A servo motor drives the roll axis of a robot's wrist through this pinion. From the motor's flange face, its Ø24 shaft has a shoulder at 10 mm, ends at 50 mm with an M8 thread 21 mm deep in its end, and carries an 8 × 7 mm key; the mating gear has 80 teeth of module 2.5 and 20°, lies 130 mm off the shaft's axis, and its teeth run from 83 to 99 mm. Another gear's tips come within 27.5 mm of the shaft's axis between 59 and 75 mm, and everything enters through an 80 mm hole. Peak torque is 18 N m, reversing, at up to 3,600 rpm in grease. Plan for 1,500 a year.

The centre distance fixes the teeth: 2 × 130 / 2.5 − 80 = 24, with a tip diameter of 65 mm that passes the 80 mm hole.

The teeth start 33 mm beyond the shaft's end, so the pinion is a long sleeve from the shaft's shoulder at 10 mm to 99 mm. Its hub is 42 mm in diameter, which leaves 6.5 mm to the other gear's tips. About 640 N of tooth force acting 41 mm beyond the shaft bends it at only some 4 MPa.

The bore is 24 mm right through, with the keyway broached over the full length in one pass. It also passes an M8 × 70 screw into the shaft's end, which holds the pinion against the shoulder by a washer, 32 mm in diameter and 4 mm thick, on the end face at 99 mm. Reversing load at this speed calls for hard flanks, so I use 16MnCr5, turned, hobbed and case-hardened, with ground seats. The teeth are cut 0.10 mm thin, for running backlash and for what hardening adds.

The model, in build123d:

```python
"""J4 pinion."""

import math
from typing import NamedTuple
from build123d import *

CENTRE = ((0, 0),)


def point(side, level, u=0, v=0):
    place = [u, v]
    place.insert("XYZ".index(side[-1]), level)
    return tuple(place)


def sense(side):
    return -1 if side[0] == "-" else 1


def on(side, level, u=0, v=0):
    """A place on a face, with z pointing out of it."""
    return Plane(point(side, level, u, v), x_dir=point(side, 0, 1), z_dir=point(side, sense(side))).location


def polar(radius, angle, at=(0, 0)):
    return (at[0] + radius * math.cos(math.radians(angle)), at[1] + radius * math.sin(math.radians(angle)))


def oblong(u0, u1, v0, v1, radius=0):
    return ((u0, v0, radius), (u1, v0, radius), (u1, v1, radius), (u0, v1, radius))


class Round(NamedTuple):
    """A turned shape along z: chains of (radius, z) outside and inside, and grooves (diameter, from, to)."""
    outside: tuple
    inside: tuple = ()
    necks: tuple = ()
    grooves: tuple = ()

    @property
    def ends(self):
        return self.outside[0][1], self.outside[-1][1]


def steps(start, *lengths, edge=0.3):
    """A chain through (diameter, end) steps with its outer corners chamfered; a negative edge is for a bore."""
    chain, sizes = [], [d for d, _ in lengths]
    for k, (d, end) in enumerate(lengths):
        free = [d > 0 and (j in (-1, len(sizes)) or (d - sizes[j]) / edge > 4) for j in (k - 1, k + 1)]
        chain += [(d / 2 - edge, start), (d / 2, start + abs(edge))] if free[0] else [(d / 2, start)]
        chain += [(d / 2, end - abs(edge)), (d / 2 - edge, end)] if free[1] else [(d / 2, end)]
        start = end
    return tuple(chain)


def bores(start, *lengths):
    return steps(start, *lengths, edge=-0.3)


class Teeth(NamedTuple):
    """Involute teeth of 20 degrees between two levels."""
    module: float
    count: int
    start: float
    end: float
    play: float = 0  # of a spline in its hub, along the flanks

    @property
    def tip(self):
        return round(self.module * (self.count + 2), 3)

    @property
    def minor(self):
        """Bore of the hub that takes these teeth as a spline."""
        return round(self.module * (self.count - 2), 3)


class Motor(NamedTuple):
    """An AC servo: z = 0 is the flange's face, the shaft points to +z."""
    square: float
    flange: float
    pilot: float
    circle: float
    screw: int
    shaft: float
    collar: float
    reach: float
    key: tuple  # width, height, length, depth in the shaft: DIN 6885 A
    end_screw: int
    body: float
    brake: float
    encoder: float
    cap: float


THINNING = 0.02  # of every gear tooth after hardening, in modules
QUENCH_GROWTH, QUENCH_OVAL = 0.001, 0.08  # what hardening adds to a wheel's diameter at most: a share of it, and out of round
SMALL = Motor(130, 12, 110, 145, 8, 24, 10, 50, (8, 7, 25, 4), 8, 125, 165, 205, 66)
CASE_REAR = 125
MOTOR_PLATE = 20
WRIST_MODULE, FACE = 2.5, 16
J4_PLANE, J5_PLANE, J6_PLANE = 188, 164, 140  # rear faces of the three gear trains
MOTOR_LEVEL = CASE_REAR - MOTOR_PLATE
J4_PINION, J5_PINION, J6_PINION = (Teeth(WRIST_MODULE, count, plane - MOTOR_LEVEL, plane - MOTOR_LEVEL + FACE) for count, plane in ((24, J4_PLANE), (24, J5_PLANE), (28, J6_PLANE)))
PINION_HUB = 42


def outline(corners, place):
    """A closed wire through the corners, filleted where they have a radius; place maps (u, v) into space."""
    bends = []
    for before, here, after in zip(corners[-1:] + corners[:-1], corners, corners[1:] + corners[:1]):
        at, radius = Vector(place(*here[:2])), here[2] if len(here) > 2 else 0
        back, ahead = ((Vector(place(*other[:2])) - at).normalized() for other in (before, after))
        half = math.radians(back.get_angle(ahead)) / 2
        reach = radius / math.tan(half)
        bends.append((at + back * reach, at + (back + ahead).normalized() * (radius / math.sin(half) - radius), at + ahead * reach) if radius else (at,))
    edges = []
    for bend, following in zip(bends, bends[1:] + bends[:1]):
        edges += [Edge.make_three_point_arc(*bend)] if len(bend) == 3 else []
        edges.append(Edge.make_line(bend[-1], following[0]))
    return Wire(edges)


def slab(axis, start, end, corners, edge=0, mode=Mode.ADD, frame=Location()):
    """Extrudes an outline between two levels, and rounds the edges of both ends."""
    with BuildPart(mode=Mode.PRIVATE) as body:
        extrude(Face(outline(corners, lambda u, v: point(axis, start, u, v))), end - start, dir=point(axis, 1))
        if edge:
            rims = body.edges().group_by(getattr(Axis, axis))
            fillet(rims[0] + rims[-1], edge)
    add(frame * body.part, mode=mode)


def spin(axis, corners, at=(0, 0), mode=Mode.ADD):
    """Revolves an outline of (radius, level) about an axis through at."""
    section = Face(outline(tuple(corners), lambda r, level: point(axis, level, at[0] - r, at[1])))
    revolve(section, Axis(point(axis, 0, *at), point(axis, 1)), mode=mode)


def boss(axis, start, end, d, spots=CENTRE, mode=Mode.ADD, frame=Location()):
    with Locations(*[frame * on(axis, (start + end) / 2, *spot) for spot in spots]):
        Cylinder(d / 2, abs(end - start), mode=mode)


def bore(axis, start, end, d, spots=CENTRE):
    boss(axis, start, end, d, spots, Mode.SUBTRACT)


def turn(shape):
    inside = shape.inside or ((0, shape.outside[0][1]), (0, shape.outside[-1][1]))
    spin("Z", shape.outside + inside[::-1])
    for d, start, end in shape.necks:
        spin("Z", oblong(d / 2, d, start, end), mode=Mode.SUBTRACT)
    for d, start, end in shape.grooves:
        bore("Z", start, end, d)


def half_tooth(module, count, radius, backlash):
    """Half the angle that an involute tooth takes up at a radius, in degrees."""
    base = module * count / 2 * math.cos(math.radians(20))
    involute = lambda angle: math.tan(angle) - angle
    return math.degrees((math.pi / 2 - backlash / module) / count + involute(math.radians(20)) - involute(math.acos(min(base / radius, 1))))


def backlash(teeth):
    """What a tooth is thinned by when it is cut: a spline by its play, a gear by its share of the mesh's and by what the quench will add."""
    swell = QUENCH_GROWTH * teeth.module * teeth.count + QUENCH_OVAL
    return teeth.play or round(THINNING * teeth.module + swell * math.tan(math.radians(20)), 2)


def hob(teeth):
    """Gives the blank's rim its teeth; one stands on +x."""
    # Hardened teeth stay as hobbed; honing their flanks needs a gear finisher
    module, count = teeth.module, teeth.count
    root, top = module * (count / 2 - 1.25), teeth.tip / 2
    foot = max(root, module * count / 2 * math.cos(math.radians(20)))
    flank = [(r, half_tooth(module, count, r, backlash(teeth))) for r in (foot, (foot + top) / 2, top)]
    edges = []
    for k in range(count):
        at = lambda r, a: (*polar(r, a + 360 * k / count), teeth.start)
        for hand in (-1, 1):
            edges.append(Edge.make_three_point_arc(*[at(r, hand * a) for r, a in flank]))
            edges += [Edge.make_line(at(root, hand * flank[0][1]), at(foot, hand * flank[0][1]))] if foot > root else []
        edges.append(Edge.make_three_point_arc(at(top, -flank[2][1]), at(top, 0), at(top, flank[2][1])))
        edges.append(Edge.make_line(at(root, flank[0][1]), at(root, 360 / count - flank[0][1])))
    spin("Z", oblong(root - 0.6, top + 1, teeth.start, teeth.end), mode=Mode.SUBTRACT)
    extrude(Face(Wire(edges), [Wire.make_circle(root - 0.8, Plane.XY.offset(teeth.start))]), teeth.end - teeth.start, dir=(0, 0, 1))


def keyway_top(motor):
    return motor.shaft / 2 + motor.key[1] - motor.key[3] + 0.3


def keyway(motor, start, end):
    slab("Z", start, end, oblong(0, keyway_top(motor), -motor.key[0] / 2, motor.key[0] / 2), mode=Mode.SUBTRACT)


def pinion_blank(teeth):
    return Round(steps(SMALL.collar, (PINION_HUB, teeth.start), (teeth.tip, teeth.end)), bores(SMALL.collar, (SMALL.shaft, teeth.end)))


teeth = J4_PINION

with BuildPart() as pinion:
    turn(pinion_blank(teeth))
    hob(teeth)
    keyway(SMALL, SMALL.collar, teeth.end)

result = pinion.part
```
